This plate closes a zinc furnace, carries its pot and takes the nozzle's contact force. x runs from the casing's nozzle end, y rearward from its middle, in mm.

- Casing below: x 0 to 760, y ±250. Two cylinders must lie open at x 0 to 356, y ±178 to ±250.
- Their anchors, welded below at x 356 to 394, y ±212, pull toward x 0 with 7 kN each, 48 below the plate. They are also welded to the casing's trough floor, 80 below the plate. Thrust lugs on top, x 734 to 764, y ±105, resist this, 37 above the plate; a 40 × 10 bar on edge, welded under the plate below them, stiffens it.
- Pot with 85 kg of zinc at 430 °C: body x 38 to 697, y ±131; ledge to y ±147.
- M12 hold-down screws: (30, ±150), (705, ±200).
- Heater bar on top: x 427 to 661, y 258 to 278. Flue behind y 300.
- Hose block on top, 160 × 65, centred at (335, 343): M8 screws at (308, 361), (362, 361); fittings 32 wide below at (281, 343), (389, 343), (335, 323).
- 100 a year.

One plate can link the pot, the anchors and the thrust lugs, so the nozzle's contact force closes in it and not through the machine's base. I cut it by laser from 10 mm S235 and tap the screw holes.

The opening is 672 × 276 mm. It clears the pot's body by at least 5 mm and leaves an edge under the ledge along both long sides. Beside it the front strip is 112 mm wide and carries one anchor's pull: 7,000 N / (112 × 10) = 6 MPa of plain tension. The strip at the opening's far end, x 702 to 782, is stressed more, because each lug pushes on it 107 mm inside its anchor's line of pull: 7,000 × 107 / (10 × 80² / 6) = 70 MPa in bending, under a third of S235's yield of 235 MPa. The anchors pull below the plate and the lugs are pushed above it; the trough floor and the bar under the lugs help the plate against these levers. The 10 mm also give the M12 screws nearly a full diameter of thread.

Over the first 356 mm the plate's main part is only 356 mm wide, so both cylinders lie open.

At the rear it reaches y 300, up to the flue, which seats the heater bar. A tab 180 mm wide runs on to y 378 under the hose block. Its three Ø36 holes let the fittings through from below.

The part in CadQuery (millimetres):

```python
"""Furnace top."""

import cadquery as cq

FURNACE_X = 1760
CASING_L = 760
CASING_Y = 250
TOP_T = 10
TROUGH_Y = 178
ANCHOR_X = (356, 394)
FLUE_Y = 330
FLUE = 60
HOSE_BLOCK_AT = (2095, 343)
HOSE_PORT_X = 54
DRAIN_PORT = (0, -20)
SHOT_X = 1980
STRAPS = [(-190, -150), (-190, 150), (485, -200), (485, 200)]
POT_MOUTH = ((30, 702), (-138, 138), 30)

IN_FURNACE = (SHOT_X - FURNACE_X, 0)

rear, right = FLUE_Y - FLUE / 2, CASING_L + 22
hose_x, hose_y = HOSE_BLOCK_AT[0] - FURNACE_X, HOSE_BLOCK_AT[1]
tab = (hose_x - 90, hose_x + 90)

part = (
    cq.Workplane("XY")
    .polyline([
        (0, -TROUGH_Y),
        (ANCHOR_X[0], -TROUGH_Y),
        (ANCHOR_X[0], -CASING_Y),
        (right, -CASING_Y),
        (right, rear),
        (tab[1], rear),
        (tab[1], 378),
        (tab[0], 378),
        (tab[0], CASING_Y),
        (ANCHOR_X[0], CASING_Y),
        (ANCHOR_X[0], TROUGH_Y),
        (0, TROUGH_Y),
    ])
    .close()
    .extrude(TOP_T)
)

# small corners at the trough and the hose tab, then the two big ones on the right
part = (
    part.edges("|Z")
    .edges(cq.selectors.BoxSelector((1, 1 - CASING_Y, -1), (right - 1, 379, TOP_T + 1)))
    .fillet(5)
)
part = part.edges(cq.selectors.NearestToPointSelector((right, -CASING_Y, TOP_T / 2))).fillet(35)
part = part.edges(cq.selectors.NearestToPointSelector((right, rear, TOP_T / 2))).fillet(20)

# pot mouth
(x0, x1), (y0, y1), mouth_r = POT_MOUTH
mouth = (
    cq.Workplane("XY")
    .center((x0 + x1) / 2, (y0 + y1) / 2)
    .rect(x1 - x0, y1 - y0)
    .extrude(TOP_T)
    .edges("|Z")
    .fillet(mouth_r)
)
part = part.cut(mouth)

# strap holes
part = (
    part.faces(">Z")
    .workplane(origin=(0, 0, TOP_T))
    .pushPoints([(x + IN_FURNACE[0], y + IN_FURNACE[1]) for x, y in STRAPS])
    .hole(12)
)

# hose block: screws, then hose ports and drain
part = (
    part.faces(">Z")
    .workplane(origin=(hose_x, hose_y, TOP_T))
    .pushPoints([(-27, 18), (27, 18)])
    .hole(8)
)
part = (
    part.faces(">Z")
    .workplane(origin=(hose_x, hose_y, TOP_T))
    .pushPoints([(-HOSE_PORT_X, 0), (HOSE_PORT_X, 0), DRAIN_PORT])
    .hole(36)
)

result = part
```
